This upright plate is the backbone of a 195 g walking toy. In mm: heights from the crank axis, sideways from the middle plane (left positive), depth behind your back face.

- Gear case: 0.2 behind you up to height 46.5; only its lugs touch your back face, with 2.2 tapping screws at ±12.7, heights -1 and 38.
- Dome bracket: outer faces at ±16; 2.2 cross screws 6 behind, height 61.
- Side plates: 3 thick, outer faces at ±26, from height 26.3; slotted over your edge above 49. Each brings 5 N and takes a 2.2 cross screw 8 behind, height 48.7.
- In front, all M2: cell holder at 0, heights 5 and 29; switch at -20.7 and -5.7, height 61.5; panel stalk at 0, height 62.
- A 2.7 x 3.8 plug passes through at 5, height 52.
- Two switch wires need tying down at -12.2, height 48.5.

Dry use; 30,000 a year.

Nearly everything bolts to one flat face or the other, so this is a flat ABS moulding, 52 x 75.3 x 3 mm, with the cross screws gathered on two ribs.

- **Ears:** 2 mm thick and 11 mm deep, with inner faces at ±16 mm to take the bracket between them. A boss on each reaches out to 23 mm, the side plate's inner face, and has a 1.75 mm pilot for its screw.
- **Notches:** 3 mm deep in both edges, where the unslotted part of each side plate sits. Slot and notch lock together, so the screw only keeps the plate from lifting off.
- **Nut pockets:** 1.8 mm deep for the holder's 1.6 mm nuts, because the gear case leaves only 0.2 mm behind the plate.
- **Wires:** a 5.6 mm hole passes the plug, and two holes 4 mm apart take a cable tie.

The mould parts at the back face. Slides form the bosses and their holes.

The model, in CadQuery:

```python
"""Chest plate. Lies with its back on z = 0; x runs across the robot."""

import math
import cadquery as cq

RIGHT, LEFT = -1, 1
SIDES = (RIGHT, LEFT)
PLATE_T = 3  # legs, links, side plates and chest plate
EDGE_R = 0.8  # their rounded edges; this plate has half of it, round its front only
DRAFT = 0.5  # degrees, on ribs and bosses
LEAD_IN = 0.3
M2_HOLE = 2.2
M2_NUT_AF = 4
NUT_PLAY = 0.1
TAPPING_HOLE, TAPPING_PILOT, TAPPING_BOSS_D = 2.3, 1.75, 5  # for the 2.2 tapping screws
CHEST_U, CHEST_W, CHEST_V, CHEST_R = 15.5, 52, (-9.8, 65.5), 3.5
EAR_Y, EAR_T, EAR_U, EAR_LOW, EAR_R = 18, 2, 4.5, 44.5, 5  # ribs on its back for the dome and the side plates
WIRE_HOLE, WIRE_HOLE_D = (5, 52), 5.6  # passes the motor's plug
ANCHOR_AT, ANCHOR_GAP = (-12.2, 48.5), 4  # two holes for the tie that takes the bundle's pull off the switch's tags
NUT_POCKET = 1.8  # for the holder's nuts
SIDE_Y = CHEST_W / 2  # outer faces
SIDE_LOW = 26.3
SIDE_SLOT_V, SLOT_PLAY = 49, 0.1
SIDE_SCREW = (7.5, 48.7)
DOME_SCREW = (9.5, 61)
CASE_Y = 10.2
LUG_V = (-1, 38)
LUG_HOLE_Y = CASE_Y + TAPPING_BOSS_D / 2
HOLDER_V = 17
HOLDER_SCREW_GAP = 24
SWITCH_AT, SWITCH_SCREW_GAP = (-13.2, 61.5), 15
CORE_START = (13, 62)
HOLDER_SCREWS = [(0, HOLDER_V + side * HOLDER_SCREW_GAP / 2) for side in SIDES]
SWITCH_SCREWS = [(SWITCH_AT[0] + side * SWITCH_SCREW_GAP / 2, SWITCH_AT[1]) for side in SIDES]
LUG_SCREWS = [(side * LUG_HOLE_Y, v) for side in SIDES for v in LUG_V]
ANCHOR_HOLES = [(ANCHOR_AT[0] + side * ANCHOR_GAP / 2, ANCHOR_AT[1]) for side in SIDES]


def holes(points, d):
    """Pins through the plate's thickness, to cut holes with."""
    return cq.Workplane("XY").pushPoints(points).circle(d / 2).extrude(PLATE_T)


low, top = CHEST_V
ear_h, lean = CHEST_U - EAR_U, math.tan(math.radians(DRAFT))

plate = (
    cq.Workplane("XY", origin=(0, (low + top) / 2, 0))
    .box(CHEST_W, top - low, PLATE_T, centered=(True, True, False))
    .edges("|Z")
    .fillet(CHEST_R)
    .faces(">Z")
    .edges()
    .fillet(EDGE_R / 2)
)
notches = (  # for the side plates
    cq.Workplane("XY")
    .pushPoints([(side * SIDE_Y, (SIDE_LOW + SIDE_SLOT_V) / 2) for side in SIDES])
    .box(2 * PLATE_T, SIDE_SLOT_V - SIDE_LOW + 2 * SLOT_PLAY, 3 * PLATE_T)
)
nuts = (
    cq.Workplane("XY")
    .pushPoints(HOLDER_SCREWS)
    .polygon(6, (M2_NUT_AF + NUT_PLAY) / math.cos(math.radians(30)))
    .extrude(NUT_POCKET)
)
plate = (
    plate.cut(notches)
    .cut(holes(LUG_SCREWS, TAPPING_HOLE))
    .cut(holes([*HOLDER_SCREWS, *SWITCH_SCREWS, *ANCHOR_HOLES, (0, CORE_START[1])], M2_HOLE))
    .cut(holes([WIRE_HOLE], WIRE_HOLE_D))
    .cut(nuts)
)

ear_w, ear_l = EAR_T + 2 * lean * (CHEST_U - SIDE_SCREW[0]), top - EAR_LOW
ear = (
    cq.Workplane("XY", origin=(EAR_Y - EAR_T / 2, (EAR_LOW + top) / 2, 0))
    .rect(ear_w, ear_l)
    .workplane(offset=-ear_h)
    .rect(ear_w - 2 * lean * ear_h, ear_l - 2 * lean * ear_h)
    .loft()
)
ear = ear.faces("<Z").edges(">Y").fillet(EAR_R)
ear = ear.faces("<Z").edges("<Y").fillet(EAR_R / 2)

# the boss that the side plate is screwed to
root, tip = EAR_Y - EAR_T / 2, SIDE_Y - PLATE_T
boss_r, pilot_r = TAPPING_BOSS_D / 2, TAPPING_PILOT / 2
screw_axis = cq.Workplane("XY", origin=(0, SIDE_SCREW[1], SIDE_SCREW[0] - CHEST_U))
boss = screw_axis.polyline(
    [(root, 0), (root, boss_r), (tip, boss_r - (tip - root) * math.tan(math.radians(2 * DRAFT))), (tip, 0)]
).close().revolve(360, (0, 0, 0), (1, 0, 0))
pilot = screw_axis.polyline(
    [(0, 0), (0, pilot_r), (tip - LEAD_IN, pilot_r), (tip, pilot_r + LEAD_IN), (tip, 0)]
).close().revolve(360, (0, 0, 0), (1, 0, 0))
dome_hole = (
    cq.Workplane("YZ")
    .center(DOME_SCREW[1], DOME_SCREW[0] - CHEST_U)
    .circle(TAPPING_HOLE / 2)
    .extrude(SIDE_Y)
)
ear = ear.union(boss).cut(pilot).cut(dome_hole)

result = plate.union(ear).union(ear.mirror("YZ"))
```
